This sheet is the outer return path of a motor stator: 109 of them and one end sheet make a 55 mm stack. That is 2,180,000 a year.

Datum: stator centre, with a tooth at 0°. Inside sits a star of twelve teeth at 30° pitch, each 8 wide. Each tooth ends in a flat 40 from the centre with a dovetail on it: neck 4.0, head 4.8, height 1.5. The dovetails must be gripped tightly.

Outside is an aluminium frame, bore 92 H7, dropped on at 200 °C. It must still hold the stack against 14.3 N m at 100 °C. A 3 mm pin in the frame guides the stack in. The pin crosses the bore wall at the 150° tooth. It runs parallel to the radius at 157.24°, 5.8 to its clockwise side, and ends 44 from the centre, measured along that radius.

The field alternates at up to 417 Hz. Sheets must lock together without welding.

The ring carries flux, grips the teeth and bears the shrink fit. It is stamped from 0.5 mm M400-50A, thin enough to limit eddy loss and right for two million sheets.

The outside is 92.16 mm. At 100 °C aluminium outgrows steel by about 0.085 mm, so the widest H7 bore still leaves 0.04 mm of grip. Each tooth's flux splits two ways, so the ring needs at least 4 mm; the thinnest plain section, over a dovetail, is 4.5 mm.

Sockets are 0.05 mm narrower than the dovetails, which draws each tooth tight. The pin's notch is 3.05 mm wide and stops 0.2 mm beyond the pin's end. It lies over a tooth, where the flux divides and the outer rim carries least, and leaves about 2.5 mm to the socket.

Four half-sheared pegs, 1.52 mm across and 0.3 mm high, press into 1.5 mm pits in the next sheet. They sit between teeth at R43.6.

CAD program (CadQuery, mm):

```python
"""Yoke lamination."""

import math
import cadquery as cq

SIDE = 100
FRAME_BORE = 92
PIN_D = 3
PIN_L = 6
PIN_HEIGHT = 5.8
TEETH = 12
LAMINATION_T = 0.5
SHRINK_FIT = 0.16  # the frame goes on at 200 C; in an H7 bore 0.04 is left at 100 C, which holds over 200 N m, and the last goes at 140 C
STATOR_OD = FRAME_BORE + SHRINK_FIT
YOKE_FACE = 40
SLOT_CORNER = 0.3
DOVETAIL_NECK, DOVETAIL_HEAD, DOVETAIL_H, DOVETAIL_PRESS = 4, 4.8, 1.5, 0.05  # tight flanks draw each tooth against the yoke
PEG_D, PEG_H, PEG_PRESS = 1.5, 0.3, 0.02  # half-sheared pegs lock each sheet to the next in the die, which holds a pack's height within 0.25; the same punches strike every sheet of a pack, and pierce its last
YOKE_PEG_R = 43.6
KEY_NOTCH_W, KEY_NOTCH_PLAY = PIN_D + 0.05, 0.2  # one notch, along which the pin slides: the stator goes in one way only
STATOR_TURN = 30 - math.degrees(math.asin(2 * PIN_HEIGHT / FRAME_BORE))
SLOT_SLOPE = math.tan(math.pi / TEETH)


def turned(point, angle):
    """A point of the plane, turned about the origin."""
    c, s = math.cos(math.radians(angle)), math.sin(math.radians(angle))
    return (point[0] * c - point[1] * s, point[0] * s + point[1] * c)


def round_the_stator(half):
    """An outline from the points of half a tooth pitch, which end at the tooth's middle line."""
    pitch = half + [(x, -y) for x, y in half[:0:-1]]
    return [turned(p, 360 * k / TEETH) for k in range(TEETH) for p in pitch]


def dovetail(press=0.0):
    return [(YOKE_FACE, (press - DOVETAIL_NECK) / 2), (YOKE_FACE + DOVETAIL_H, (press - DOVETAIL_HEAD) / 2)]


def yoke_inside():
    """The inside of the yoke."""
    points = round_the_stator([(YOKE_FACE, -YOKE_FACE * SLOT_SLOPE), *dovetail(DOVETAIL_PRESS)])
    return cq.Workplane("XY").polyline(points).close().extrude(LAMINATION_T).edges("|Z").fillet(SLOT_CORNER)


def key_notch():
    """It lies in line with the pin."""
    floor, rim, low = PIN_L + KEY_NOTCH_PLAY - SIDE / 2, -STATOR_OD / 2 - 0.5, PIN_HEIGHT - KEY_NOTCH_W / 2
    return (
        cq.Workplane("XY")
        .moveTo(rim, low)
        .rect(floor - rim, KEY_NOTCH_W, centered=False)
        .extrude(LAMINATION_T)
        .edges("|Z and >X")
        .fillet(SLOT_CORNER)
        .rotate((0, 0, 0), (0, 0, 1), -STATOR_TURN)
    )


def yoke_pegs(diameter, z):
    return (
        cq.Workplane("XY", origin=(0, 0, z))
        .polarArray(YOKE_PEG_R, 180 / TEETH, 360, 4)
        .circle(diameter / 2)
        .extrude(PEG_H)
    )


result = (
    cq.Workplane("XY")
    .circle(STATOR_OD / 2)
    .extrude(LAMINATION_T)
    .cut(yoke_inside())
    .cut(key_notch())
    .cut(yoke_pegs(PEG_D, 0))
    .union(yoke_pegs(PEG_D + PEG_PRESS, LAMINATION_T))
)
```
